A pocket in the robot's turning frame holds the board that reads the axis positions, and its battery. I need the lid for it, tight to IP67, and a fitter must be able to take it off for a new battery.

All from the pocket's middle: the casting has a milled flat 206 x 124 mm with 8 mm corners, and M6 threads on a 188 x 106 mm rectangle. Between flat and lid lies a closed-cell foam gasket with a 172 x 88 mm opening. It is squeezed from 3 to 2 mm, down to a stop ring at each thread, and pushes back with 0.1 MPa. The rim of a gearbox begins 81 mm above the middle. 300 a year.

What can go wrong here is the lid bowing between its screws and letting go of the foam. Along each long side the gasket is 18 mm wide and pushes with 1.8 N/mm over a 188 mm span. Half the lid's width, 62 mm, resists it. In 6 mm steel that bows about 0.13 mm, a small part of the 1 mm squeeze. In 3 mm steel the same push would bow it eight times as much, about 1 mm. The foam pushes less as the lid lifts, so the bow would settle at about 0.6 mm. That still takes over half the squeeze in the middle, and leaves too little for a foam that sets with age.

So it is a flat 6 mm plate of S235 with no ribs or folded edge. It covers the milled flat exactly, 206 × 124 mm with the same corners, so no ledge is left to hold water. Four 6.6 mm holes take M6 screws, which tighten onto the stop rings.

It is laser-cut, tumbled so that the paint holds on its edges, and painted.

The part in FreeCAD (millimetres):

```python
"""Bay cover."""

import FreeCAD as App
import Part
from FreeCAD import Vector

CLEAR = {3: 3.4, 4: 4.5, 5: 5.5, 6: 6.6, 8: 9, 10: 11, 12: 13.5, 16: 17.5, 20: 22, 24: 26}


def corners_of(width, height, centre=(0, 0)):
    return [(centre[0] + sx * width / 2, centre[1] + sy * height / 2) for sx, sy in ((1, -1), (1, 1), (-1, 1), (-1, -1))]


BOARD_BAY = (262, 508)
BAY_COVER = (206, 124)
BAY_SCREWS = corners_of(188, 106, BOARD_BAY)
BAY_COVER_THICK = 6


def local(points, origin):
    return [(x - origin[0], y - origin[1]) for x, y in points]


size = BAY_COVER
thick = BAY_COVER_THICK
holes = [(CLEAR[6], local(BAY_SCREWS, BOARD_BAY))]
corner = 8

plate = Part.makeBox(size[0], size[1], thick, Vector(-size[0] / 2, -size[1] / 2, 0))
upright = [e for e in plate.Edges if e.BoundBox.ZLength > thick / 2]
plate = plate.makeFillet(corner, upright)

for d, points in holes:
    for x, y in points:
        plate = plate.cut(Part.makeCylinder(d / 2, thick + 2, Vector(x, y, -1)))

result = plate
Part.show(result)
```
